- Holds an underwater lamp at the front corner of a vehicle.
- Lamp: painted aluminium cylinder, 44 across, 0.17 kg. It slides in from the front, and must stay put yet be easy to take out or turn.
- Bracket: a flat round face, 25 across, 29.5 from the lamp's axis. Two M4 screws, 18 apart across the lamp's axis, come through it and stand out 8.
- The screws must not touch the lamp.
- Load: the lamp's weight and the water's drag, a few newtons.
- Sea water down to 100 m.
- 40 needed a year.

A few newtons ask for little strength, so corrosion and the lamp's finish decide. Acetal doesn't rust, is gentle on the paint and holds a thread. The ring is routed from 25 mm sheet, and that length keeps the lamp straight.

The bore is 44.2 mm, a sliding fit. The outside is 56 mm across, which leaves a wall of 5.9 mm; an M3 set screw through it, opposite the bracket, locks the lamp at any turn. That screw must be nylon, which is ample for a few newtons: a steel point would break the paint, and the bare aluminium under it would pit in sea water.

Toward the bracket the ring runs out to a flat, 29.5 mm from the axis, with its corners rounded to R10. Behind the two M4 threads the wall is at least 8.5 mm thick, so screws that stand out 8 mm end about 0.6 mm short of the lamp. The threads can therefore go right through, which is easier to tap than a short blind hole.

CAD program (CadQuery, mm):

```python
"""Lamp ring."""

import cadquery as cq

WIDTH = 500
LAMP_X = 294.5
LAMP_D = 44
LAMP_FOOT_H = 15
LAMP_RING_SCREW = 9
LAMP_RING_R, LAMP_RING_T, LAMP_RING_CORNER = 28, 25, 10
LAMP_RING_FLAT = LAMP_X - WIDTH / 2 - LAMP_FOOT_H
SIDES = (1, -1)

part = (
    cq.Workplane("XY")
    .moveTo(0, -LAMP_RING_R)
    .threePointArc((LAMP_RING_R, 0), (0, LAMP_RING_R))
    .lineTo(-LAMP_RING_FLAT, LAMP_RING_R)
    .lineTo(-LAMP_RING_FLAT, -LAMP_RING_R)
    .close()
    .extrude(LAMP_RING_T / 2, both=True)
    .edges("|Z and <X")
    .fillet(LAMP_RING_CORNER)
    .faces(">Z")
    .workplane(origin=(0, 0, 0))
    .hole(LAMP_D + 2 * 0.1)
)

# M4 holes through the flat and an M3 hole opposite, all running into the bore
foot_screws = (
    cq.Workplane("YZ")
    .pushPoints([(s * LAMP_RING_SCREW, 0) for s in SIDES])
    .circle(4 / 2)
    .extrude(-LAMP_RING_FLAT - 1)
)
lamp_screw = cq.Workplane("YZ").circle(3 / 2).extrude(LAMP_RING_R + 1)

result = part.cut(foot_screws).cut(lamp_screw)
```
